A band of light round the tail shows what a robotic mower is doing. Design the part that people see lit. Datum: the ground under the drive axle's middle; x left, y aft, z up.

- It fills a slot in the cover's skin, 3.5 mm deep, between a shell ledge at z = 204 and a panel's edge at z = 213. The slot runs round the tail from y = 286.5 on one side to the same place on the other, and the outside must be flush.
- A lamp board, 51 x 9 x 1 mm, lies behind the middle with its rear face at y = 406 and z = 209.5. It has holes at x = ±22 for 2.2 x 6.5 mm screws. The shell has a window of 56 x 11.2 mm there, from z = 204.3 to 215.5.
- No screw may show.
- Sun, rain, hosing, knocks from garden furniture.
- 20,000 a year.

It must pass light and survive knocks at the tail, so I use polycarbonate, in an opal grade with UV stabiliser: a clear one would show the lamp board and its screws, and an unstabilised one yellows in the sun. One moulding runs all the way round the tail, since a joint would show as a dark line when lit.

The band is 8 mm high, which leaves 0.5 mm to the ledge and to the panel. It is 3.42 mm thick in the 3.5 mm slot: the 0.08 mm left is for adhesive, which holds it with no visible fastener.

Two bosses on its inner face reach forward through the shell's window to y = 406 and carry the lamp board. Board and lens can so be joined first and fitted as one, before the panel goes on: the board reaches up to z = 214, past the panel's edge. The bosses lie across the mould's upward draw, so a single slide forms them.

The bosses are 6 mm long and end at y = 412, at least 0.8 mm under the outer face. At 7 mm their roots would break through it by about 0.1 mm, which is not flush.

The window reaches 3 mm above the band, behind the panel. Rain and hose water can pass the 0.5 mm gap over the band and wet the lamp board, so I ask the board's designer to seal it and its solder joints, the lead's too, under 0.1 to 0.2 mm of clear neutral-cure silicone before it is fitted. A circle of 6 mm round each screw hole stays bare and free of copper, so that the board lies flat on the 5 mm bosses.

The lamps sit only behind the middle. How far the light spreads toward the ends has to be tested, and also whether the board's two screws, whose tips end 1.8 mm under the outer face, show as dark spots when lit.

The model, in CadQuery:

```python
"""Tail lens."""

import math
import cadquery as cq

DRAFT = 0.7
PILOT = 1.7
BOSS = 5.0
WALL = 3.0
GAP = 0.5  # between panels
RECESS = WALL + GAP  # of the shell under the red panels
RED_Z, LIGHT_Z, LIGHT_Y = 211, 204.5, 287  # lower edge of the panel ahead of the tail light (over the light it is 2 higher); lower edge and front end of the tail light
TAIL = [(202, [(173, 80, 0), (188.7, 132, 8), (183, 209, 25), (150, 292, 40), (105, 372, 40), (62, 411, 25), (0, 416, 25)]),
        (226, [(172, 80, 0), (187, 132, 8), (180, 207, 25), (147, 290, 40), (102, 370, 40), (60, 408, 25), (0, 413, 25)])]
LAMP_SCREW = 22
LENS_THICK = RECESS - 0.08  # of the tail light, with room for its glue
TAIL_LAMP = (406, 209.5)  # face of the tail light's board, y and z


def both(half):
    """A closed outline from its left half, corner by corner: (x, y, z, blend)."""
    return [*half, *[(-x, *rest) for x, *rest in reversed(half) if x]]


def level(z, half):
    """The same at one height, from (x, y, blend)."""
    return both([(x, y, z, r) for x, y, r in half])


def inset(rings, wall):
    """The corners of the lower and upper ring, moved into the body by wall, square to every face that meets there."""
    net = [[cq.Vector(*c[:3]) for c in ring] for ring in rings]
    axes = [cq.Vector(1, 0, 0), cq.Vector(0, 1, 0), cq.Vector(0, 0, 1)]
    moved = []
    for ring, cap in zip(net, (cq.Vector(0, 0, -1), cq.Vector(0, 0, 1))):
        moved.append([])
        for j, p in enumerate(ring):
            rise = net[1][j] - net[0][j]
            normals = [((ring[(j + b) % len(ring)] - p) * b).cross(rise).normalized() for b in (-1, 1)]
            normals += [cap] * 50
            u, v, w = (sum((n * n.dot(e) for n in normals), e * 0.01) for e in axes)
            push = sum(normals, cq.Vector()) * -wall
            step = cq.Vector(push.dot(v.cross(w)), u.dot(push.cross(w)), u.dot(v.cross(push))) * (1 / u.dot(v.cross(w)))
            moved[-1].append(p + step - cap * (step.dot(cap) + wall))
    return moved


def blend(a, p, b, length):
    """Where the blend of the corner p leaves its two sides."""
    return [p + (q - p) * min(length / (q - p).Length, 0.48) for q in (a, b)]


def outline(corners):
    """A wire of straights and arcs, from (start, corner, end, blend) of each corner."""
    edges = []
    for (a, p, b, r), following in zip(corners, corners[1:] + corners[:1]):
        if r:
            edges.append(cq.Edge.makeBezier([a, p, b]))
        edges.append(cq.Edge.makeLine(b, following[0]))
    return cq.Wire.assembleEdges(edges)


def form(rings, wall=0.0):
    """A solid lofted between two flat rings of corners (x, y, z, blend), less wall all round."""
    wires = []
    for ring, points in zip(rings, inset(rings, wall)):
        row = []
        for j, p in enumerate(points):
            a, b = points[j - 1], points[(j + 1) % len(points)]
            bend = math.copysign((p - a).getAngle(b - p), (p - a).cross(b - p).z)
            r = ring[j][3] and max(ring[j][3] - wall * math.tan(bend / 2), 0.5)
            start, end = blend(a, p, b, r)
            row.append((start, p, end, r))
        wires.append(outline(row))
    return cq.Workplane(obj=cq.Solid.makeLoft(wires, True))


def turned(at, profile):
    """A profile (r, y), revolved about the line through `at` along y."""
    return cq.Workplane("XY", origin=at).polyline(profile).close().revolve(360, (0, 0), (0, 1))


def peg(at, d, length):
    """A round boss, d across at its free end `at`, that widens along y."""
    root = d / 2 + length * math.tan(math.radians(DRAFT))
    return turned(at, [(0, 0), (d / 2, 0), (root, length), (0, length)])


def pilot(at, d, depth):
    """The cored hole for a thread-forming screw, from its mouth at `at`, with a lead-in."""
    r = d / 2
    return turned(at, [(0, -0.5), (r + 0.5, -0.5), (r + 0.5, 0), (r + 0.08, 0.5), (r + 0.08 - depth / 95, depth), (0, depth)])


def lens_form(d):
    low, high = (level(z, plan) for z, plan in TAIL)
    return form([[(*[m * 1.5 - n * 0.5 for m, n in zip(a[:3], b[:3])], a[3]) for a, b in zip(low, high)], high], d)


y, z = TAIL_LAMP
block = (
    cq.Workplane("XY")
    .box(200, 480 - LIGHT_Y, RED_Z + 1.5 - LIGHT_Z, centered=False)
    .translate((0, LIGHT_Y, LIGHT_Z))
)
lens = (
    lens_form(0)
    .intersect(block)
    .cut(lens_form(LENS_THICK))
    .union(peg((LAMP_SCREW, y, z), BOSS, 6))  # its root stays under the outer face
    .cut(pilot((LAMP_SCREW, y, z), PILOT, 6))
    .mirror("YZ", union=True)
)

result = lens
```
